Top of a robot's body, 25 a year, painted and touched by visitors all day. Datum is the robot's middle, x forward.

Side walls of 2 mm aluminium sheet, bent at 4 mm outside radius, meet its underside along a 530 x 376 mm outline with corners cut 32 mm at 45 degrees, except along the middle 220 mm of the front, where the wall is plastic. They're to become one shell with it. At x = -88 mm it carries a 200 mm ring, held by four M4 screws on a 180 mm circle, one of them straight ahead. On the ring lies a 315 mm round plate with 4 kg anywhere on it.

Ahead of that plate people should see the works inside. Two 2.4 GHz antennas lie 32 mm below the underside at x = 216, y = ±45 mm, and metal over them would screen them.

The walls are aluminium and the shell is to be one piece, so the deck is 5052-H32 sheet, which welds well. At 3 mm it is strong enough. The worst place for the 4 kg is the plate's front rim, where the ring presses with about 55 N midway between the walls. A strip 200 mm wide across the 372 mm between them then sees 17 MPa, and sinks less than 2 mm even if it only rests on the walls.

One opening serves both the view and the radio. It runs from x = 115 to 227 mm and is 292 mm wide, so it starts 45 mm ahead of the round plate and reaches past the antennas. Its front corners are cut 40 mm to follow the body. That leaves 38 mm of metal in front and 42 mm at the sides, enough to bond a clear pane from below.

The blank is laser-cut, with 4 mm radii where the walls bend. Its upper edge is rounded 2 mm on a router for visitors' hands, which leaves 1 mm of square edge below. The opening's upper edge is within reach of the same hands, and the laser leaves it sharp, so it is broken by 0.3 mm all round before the deck is painted.

The model, in FreeCAD:

```python
"""Deck. Origin in the robot's middle, at floor level: the underside lies at z = 227."""

import FreeCAD as App
import Part
from FreeCAD import Vector

THIN, THIN_R = 2, 2  # sheet and its inside bend radius
THICK = 3
EDGE_BREAK = 0.3  # cut edges that a hand meets are broken by this before painting
CLEAR = {2.5: 2.9, 3: 3.4, 4: 4.5, 5: 5.5}  # clearance holes
BODY_L = 530
BODY_W = 376
BODY_TOP = 230
CORNER = 32
DECK_EDGE = 2
WALL_TOP = BODY_TOP - THICK
WINDOW_REAR, WINDOW_FRONT, WINDOW_W, WINDOW_CUT = 115, 227, 292, 40
PLATE_X = -88
SPACER_CIRCLE = 180


def rounded_plate(points, radius):
    """Plate of the deck's thickness, with the corners of its outline rounded."""
    corners = [Vector(x, y, WALL_TOP) for x, y in points]
    outline = Part.makePolygon(corners + corners[:1])
    plate = Part.Face(outline).extrude(Vector(0, 0, THICK))
    return plate.makeFillet(radius, [e for e in plate.Edges if e.BoundBox.ZLength > THICK / 2])


def top_edges(shape):
    return [e for e in shape.Edges if e.CenterOfMass.z > BODY_TOP - 0.01]


x, y = BODY_L / 2, BODY_W / 2
deck = rounded_plate(
    [
        (x, y - CORNER),
        (x - CORNER, y),
        (-x + CORNER, y),
        (-x, y - CORNER),
        (-x, -y + CORNER),
        (-x + CORNER, -y),
        (x - CORNER, -y),
        (x, -y + CORNER),
    ],
    THIN + THIN_R,
)
deck = deck.makeFillet(DECK_EDGE, top_edges(deck))

y = WINDOW_W / 2
window = rounded_plate(
    [
        (WINDOW_FRONT, y - WINDOW_CUT),
        (WINDOW_FRONT - WINDOW_CUT, y),
        (WINDOW_REAR, y),
        (WINDOW_REAR, -y),
        (WINDOW_FRONT - WINDOW_CUT, -y),
        (WINDOW_FRONT, -y + WINDOW_CUT),
    ],
    1.5,
)
deck = deck.cut(window)

r = SPACER_CIRCLE / 2
for dx, dy in ((r, 0), (0, r), (-r, 0), (0, -r)):
    deck = deck.cut(Part.makeCylinder(CLEAR[4] / 2, THICK, Vector(PLATE_X + dx, dy, WALL_TOP)))

# upper edge of the opening; the edges of the screw holes and of the rounded outline have their middles outside this range of x
deck = deck.makeChamfer(
    EDGE_BREAK,
    [e for e in top_edges(deck) if WINDOW_REAR - 1 < e.CenterOfMass.x < WINDOW_FRONT + 1],
)

result = deck
Part.show(result)
```
